Four of these carry each coil set of a dry-type transformer on the steel clamps of its core. That makes 12 per unit and 1200 a year.

- Datum: the coil's axis and its flat lower end. The clamp flange lies 60 mm below that end.
- The low-voltage coil, with its tube, spans radius 121 to 181 mm, the high-voltage coil 216 to 258 mm. Both must be carried. They are solid over 54 mm in all; the rest is air ducts.
- A barrier tube ends at radius 200 mm. The 16 mm gap outside it must stay central. Spacer sticks in the gap end 10 mm above the datum.
- An insulating dowel, 15.9 mm across, rises 20 mm above the flange at radius 200 mm.
- Load: 14 kN from the springs above and about 1.3 kN of coil weight, shared by four: 3.8 kN.
- High-voltage turns stop 25 mm above the datum. They need at least 75 mm of surface path to the clamp. Only their start lead runs lower: it leaves under the coil at the front, about 90 mm from the nearest blocks.
- Cooling air enters from below. The innermost duct lies at radius 133 to 149 mm.

One block has to carry both coils, insulate them from the clamp and let air into the ducts. It is milled from glass-polyester laminate, which insulates and takes the pressure.

It lies along a radius, from 121 to 262 mm, so it reaches under both coils. At 44 mm wide, four blocks cover 4 × 44 / (2π × 141) = 20% of the innermost duct and less of the others. About 54 mm of its length meets winding and tube, most of the rest lies under ducts, so the pressure is 3800 N / (54 × 44 mm²) = 1.6 MPa.

Its 60 mm height and the 25 mm margin in the coil give 85 mm of surface path to the clamp.

A tab 12 mm wide stands in the gap between the coils. It has 2 mm of play at the barrier and 0.9 mm at its outer corners, so neither coil can shift far. It is 8 mm high and stays 2 mm below the sticks. A 16 mm hole, 20 mm deep, takes the dowel.

CAD program (CadQuery, mm):

```python
"""Lower coil block."""

import cadquery as cq

DUCT = 16
TUBE_R, TUBE_WALL, BARRIER_WALL = 125, 4, 3
LV_BUILD, HV_LAYER_BUILD = 8, 8
LAYER_PAPER_T = 2
BLOCK_T = 44
BLOCK_H = 60
BLOCK_OVER = 4
BLOCK_SEAT_R = 200
BLOCK_TAB_W = 12
BLOCK_TAB_H = 8
DOWEL_D = 16
DOWEL_DEEP = 20
LV_BORES = [TUBE_R + k * (LV_BUILD + DUCT) for k in range(3)]
LV_R = LV_BORES[-1] + LV_BUILD
BARRIER_R = LV_R + DUCT + BARRIER_WALL
BLOCK_TAB_R = BARRIER_R + DUCT / 2
HV_BORE = BARRIER_R + DUCT
HV_INNER_BUILD = 2 * HV_LAYER_BUILD + LAYER_PAPER_T
HV_R = HV_BORE + HV_INNER_BUILD + DUCT + HV_LAYER_BUILD


def coil_block():
    """Lies along a radius under both coils; its tab keys into the main gap and centres them."""
    inner = TUBE_R - TUBE_WALL
    body = cq.Workplane("XY", origin=(inner, 0, -BLOCK_H)).box(
        HV_R + BLOCK_OVER - inner, BLOCK_T, BLOCK_H, centered=(False, True, False)
    )
    tab = cq.Workplane("XY", origin=(BLOCK_TAB_R, 0, 0)).box(
        BLOCK_TAB_W, BLOCK_T, BLOCK_TAB_H, centered=(True, True, False)
    )
    return body.union(tab)


block = coil_block()
result = (
    block.faces("<Z")
    .workplane(origin=(BLOCK_SEAT_R, 0, -BLOCK_H))
    .hole(DOWEL_D, DOWEL_DEEP)
)
```
